This is the load deck of a small indoor robot: customers stand up to 20 kg on it, and it comes off for every service. We need 200 a year.

It drops flush into a recess 3.04 mm deep with a 3.5 mm ledge, cross-shaped, 436 x 232 over the ends and 296 x 227 over the middle, with corner radii of 7 outside and 10 inside. Datum is the recess's centre, x across, y back. A separate panel fills the recess behind y 148.15. Level with the ledge, two cross bars 24 mm wide run from side to side at y ±151: the front one takes four of the lid's screws, and the rear one carries the lid's rear edge and the panel's front edge. The ledge widens at the corners to take the other screws.

M4 screws come at (±142,±107.5), (±110,-212), (±44.5,-154) and (±55,-154). A laser scanner stands at the front, screwed from below with two M3 at (±25.5,-175). Six rubber cable inserts slide in from the edge, centred at (±144.2,±78) and (±78,-214.2); each has a neck 20 mm wide with a round end, and a groove that grips 3 mm sheet. Below the middle there is 8.6 mm of free height over a battery.

Recess and insert grooves both point to 3 mm sheet, so the question is whether that is stiff enough. Across the 289 mm between the side supports, 196 N at the centre bends 3.04 mm aluminium about 1.5 mm, well short of the battery. No ribs or folds are needed, and the underside stays flat on its seat.

It is laser cut from 5052-H32 and anodised. The outline is 0.3 mm inside the recess all round, and the rear edge stops at y 147.85, so it lifts out without prying. Ten 4.5 mm holes clear the M4 screws, and two of 3.4 mm take the scanner's.

The six notches are open to the edge. A cable with its plug already on can be laid in from the side with its insert, and the recess's lip then keeps the insert from sliding out.

CAD program (FreeCAD, mm):

```python
"""Lid."""

from math import sqrt
import FreeCAD as App
import Part
from FreeCAD import Vector

HALF_LENGTH, END_HALF_WIDTH = 221, 119
HALF_WIDTH, MID_HALF_LENGTH = 151, 116.5
CORNER_R, RECESS_R = 10, 7
RIM_LIP = 3
LID_T, LID_PLAY = 3.04, 0.3
SEAM_Y = 148
SCREW_INSET = 9
BAR_Y, BAR_SCREW_X = 154, (44.5, 55)
M3_CLEAR = 3.4
M4_CLEAR = 4.5
CORNER_SCREWS = [(sx * (x - SCREW_INSET), sy * (y - SCREW_INSET))
                 for x, y in ((HALF_WIDTH, MID_HALF_LENGTH), (END_HALF_WIDTH, HALF_LENGTH)) for sy in (-1, 1) for sx in (-1, 1)]
BAR_SCREWS = [(sx * x, sy * BAR_Y) for sy in (-1, 1) for sx in (-1, 1) for x in BAR_SCREW_X]
DECK_SCREWS = CORNER_SCREWS + BAR_SCREWS
INSERT_NECK_R = 10
INSERT_EDGE = 3.5
INSERT_OFFSET = 78
INSERT_INSET = RIM_LIP + LID_PLAY + INSERT_EDGE
INSERTS = [*[(sx * (HALF_WIDTH - INSERT_INSET), sy * INSERT_OFFSET, -90 * sx) for sx in (-1, 1) for sy in (-1, 1)],
           *[(sx * INSERT_OFFSET, INSERT_INSET - HALF_LENGTH, 180) for sx in (-1, 1)],
           (INSERT_OFFSET, HALF_LENGTH - INSERT_INSET, 0)]
SCANNER_Y = -175
SCANNER_SCREW_X = 25.5
SCANNER_SCREWS = [(sx * SCANNER_SCREW_X, SCANNER_Y) for sx in (-1, 1)]


def plan(inset):
    """The cross-shaped outline, inset from a line 3 mm outside the recess."""
    a, b, c, d = END_HALF_WIDTH - inset, HALF_LENGTH - inset, HALF_WIDTH - inset, MID_HALF_LENGTH - inset
    quarter = [(c, d), (a, d), (a, b)]
    half = quarter + [(-x, y) for x, y in reversed(quarter)]
    points = [Vector(x, y, 0) for x, y in half + [(-x, -y) for x, y in half]]
    corners = []
    for i, p in enumerate(points):
        before = (points[i - 1] - p).normalize()
        after = (points[(i + 1) % len(points)] - p).normalize()
        r = RECESS_R + inset if abs(abs(p.x) - a) + abs(abs(p.y) - d) < 0.01 else CORNER_R - inset
        corners.append((p + before * r, p + (before + after) * (r * (1 - sqrt(0.5))), p + after * r))
    edges = []
    for i, corner in enumerate(corners):
        edges.append(Part.LineSegment(corners[i - 1][2], corner[0]).toShape())
        edges.append(Part.Arc(*corner).toShape())
    return Part.Face(Part.Wire(edges))


side = -1
holes = [(at, M3_CLEAR) for at in SCANNER_SCREWS]

plate = plan(RIM_LIP + LID_PLAY).extrude(Vector(0, 0, LID_T))
plate = plate.common(Part.makeBox(2 * HALF_LENGTH, 2 * HALF_LENGTH, LID_T,
                                  Vector(-HALF_LENGTH, SEAM_Y + side * (LID_PLAY / 2 + HALF_LENGTH) - HALF_LENGTH, 0)))

# Insert notch, open towards +y
neck = Part.Arc(Vector(-INSERT_NECK_R, 0, 0), Vector(0, -INSERT_NECK_R, 0), Vector(INSERT_NECK_R, 0, 0)).toShape()
mouth = Part.makePolygon([Vector(INSERT_NECK_R, 0, 0), Vector(INSERT_NECK_R, 2 * INSERT_EDGE, 0),
                          Vector(-INSERT_NECK_R, 2 * INSERT_EDGE, 0), Vector(-INSERT_NECK_R, 0, 0)])
notch = Part.Face(Part.Wire([neck] + mouth.Edges)).extrude(Vector(0, 0, LID_T))
for x, y, angle in INSERTS:
    place = App.Placement(Vector(x, y, 0), App.Rotation(Vector(0, 0, 1), angle))
    plate = plate.cut(notch.transformed(place.toMatrix()))

for (x, y), diameter in [(at, M4_CLEAR) for at in DECK_SCREWS] + holes:
    plate = plate.cut(Part.makeCylinder(diameter / 2, LID_T, Vector(x, y, 0)))

result = plate
Part.show(result)
```
